Payloads of up to 500 kg bolt to the deck of a tracked carrier, and the deck is only 4 mm steel plate. Please design the piece under it that receives their screws: eight M8 on a 195 circle, the first one straight ahead of the centre. The deck has 8.5 holes there.

Two cross tubes, 40 deep, run under the deck from side to side. Their near faces are 130 behind the circle's centre and 118 ahead of it.

The worst case is a jolt of 2 g on a 30 degree ramp, with the payload's centre 300 above the deck. That is 2 x 2,453 N x 0.3 m = 1,470 N m, or 3.8 kN of pull in the hardest-loaded screw. The space below is dry. We build 60 carriers a year.

An M8 thread in the 4 mm deck would bear the 3.8 kN, at 43 MPa, but not the tightening: a class 8.8 screw is drawn up to about 17 kN, which gives 193 MPa, and S235 yields in shear at about 136. So the threads go into a thicker piece welded beneath it. One ring keeps all eight in position and spreads their pull round the deck; eight loose bosses would each need placing.

I cut it by laser from 12 mm S235, then drill and tap it in a jig. Twelve is 1.5 times the screw's diameter. The thread's shear area is about 0.875 x 3.14 x 8 x 12 = 264 mm², so 3.8 kN gives 14 MPa, and the tightening's 17 kN gives 64.

The ring is 229 outside and 161 inside. That puts the screws in the middle of a band 34 wide, with 13 of metal on either side of each hole. Its outer radius of 114.5 clears the front tube by 3.5, so the load has only a short way through the plate to the tube.

CAD program (FreeCAD, mm):

```python
"""Turret ring."""

import math
import FreeCAD as App
import Part
from FreeCAD import Vector

TURRET_PCD = 195
TURRET_T = 12


def polar(r, angle):
    return Vector(r * math.cos(math.radians(angle)), r * math.sin(math.radians(angle)), 0)


def circle_of(pcd, count, start=0):
    return [polar(pcd / 2, start + 360 * k / count) for k in range(count)]


TURRET_HOLES = circle_of(TURRET_PCD, 8)

down = Vector(0, 0, -1)
ring = Part.makeCylinder(TURRET_PCD / 2 + 17, TURRET_T, Vector(0, 0, 0), down)
bore = Part.makeCylinder(TURRET_PCD / 2 - 17, TURRET_T + 2, Vector(0, 0, 1), down)
holes = [
    Part.makeCylinder(4, TURRET_T + 2, p + Vector(0, 0, 1), down)  # M8
    for p in TURRET_HOLES
]

result = ring.cut([bore] + holes)
Part.show(result)
```
